Five of these bring current through the plastic cover of a wiper motor's gearbox, from the car's plug to the parts inside. Positions count from the cover's inner face and the axis of a 2 mm rivet that holds the terminal.
- The cover is 2.5 mm thick. Its slot, 6.5 x 1.0 mm, is centred 4 mm from the rivet's axis. On the inner face, the slot's edge toward the rivet has a 0.7 mm chamfer, which makes room for the terminal's bend.
- The plug takes 6.3 x 0.8 mm blades to DIN 46244, standing 11 mm out of the cover. Its catch drops into a hole 4 mm from the tip.
- Inside, a motor lead of 1.8 mm, a flat contact spring or both are soldered on.
- Neighbouring terminals are 9 mm apart.
- Current is 3.5 A in running.
- Damp air; resin is poured round the blade outside.
- 1,500,000 a year.

The plug fixes the blade's section, so the whole terminal is one strip of 0.8 mm brass, 6.3 mm wide, bent once at a right angle. At 3.5 A the 5 mm² section carries only 0.7 A/mm².

The flat leg lies on the cover and has a 2.1 mm hole for the rivet. It runs on 4 mm past the rivet, which gives the lead a place to be soldered. The blade passes down through the slot, so rivet and slot together stop the terminal from turning.

The inner bend radius is 0.8 mm, one thickness, which brass takes without cracking. The tip's corners are cut by 1 mm to lead into the plug, and a 1.65 mm hole takes its catch.

At this number it is made in a progressive die. 3 µm of tin keeps the contact clean and takes solder.

CAD program (OpenSCAD, mm):

```openscad
// Terminal.

$fn = 96;

COVER_T = 2.5;
// DIN 46244 blades: fast, slow, park return, supply, earth
BLADE_W = 6.3;
BLADE_T = 0.8;
BLADE_L = 11;
BLADE_DETENT = [1.65, 4];
RIVET_Y = 14;
BLADE_Y = 10;
RIVET_D = 2;
RIVET_HOLE = RIVET_D + 0.1;

bend_y = RIVET_Y - BLADE_Y;  // middle of the blade's thickness
tip_z = -COVER_T - BLADE_L;
tip_chamfer = 1;
eps = 0.01;

function arc(center, r, from, to, steps = $fn / 4) =
    [for (i = [0 : steps])
        let (a = from + (to - from) * i / steps)
        center + r * [cos(a), sin(a)]];

// Bent strip, with an inner bend radius of one thickness
module strip() {
    bend_center = [bend_y - 1.5 * BLADE_T, -BLADE_T];

    rotate([90, 0, 90])
        linear_extrude(BLADE_W, center = true)
            polygon(concat(
                [[-4, 0]],
                arc(bend_center, BLADE_T, 90, 0),
                [[bend_y - BLADE_T / 2, tip_z], [bend_y + BLADE_T / 2, tip_z]],
                arc(bend_center, 2 * BLADE_T, 0, 90),
                [[-4, BLADE_T]]
            ));
}

// Blade tip
module tip_corner() {
    translate([BLADE_W / 2, bend_y, tip_z])
        rotate([90, 0, 0])
            linear_extrude(2 * BLADE_T, center = true)
                polygon([
                    [-tip_chamfer - eps, -eps],
                    [eps, -eps],
                    [eps, tip_chamfer + eps]
                ]);
}

// Rivet hole and blade detent
module rivet_hole() {
    cylinder(h = 4 * BLADE_T, d = RIVET_HOLE, center = true);
}

module detent() {
    translate([0, bend_y, tip_z + BLADE_DETENT[1]])
        rotate([90, 0, 0])
            cylinder(h = 2 * BLADE_T, d = BLADE_DETENT[0], center = true);
}

difference() {
    strip();
    tip_corner();
    mirror([1, 0, 0]) tip_corner();
    rivet_hole();
    detent();
}
```
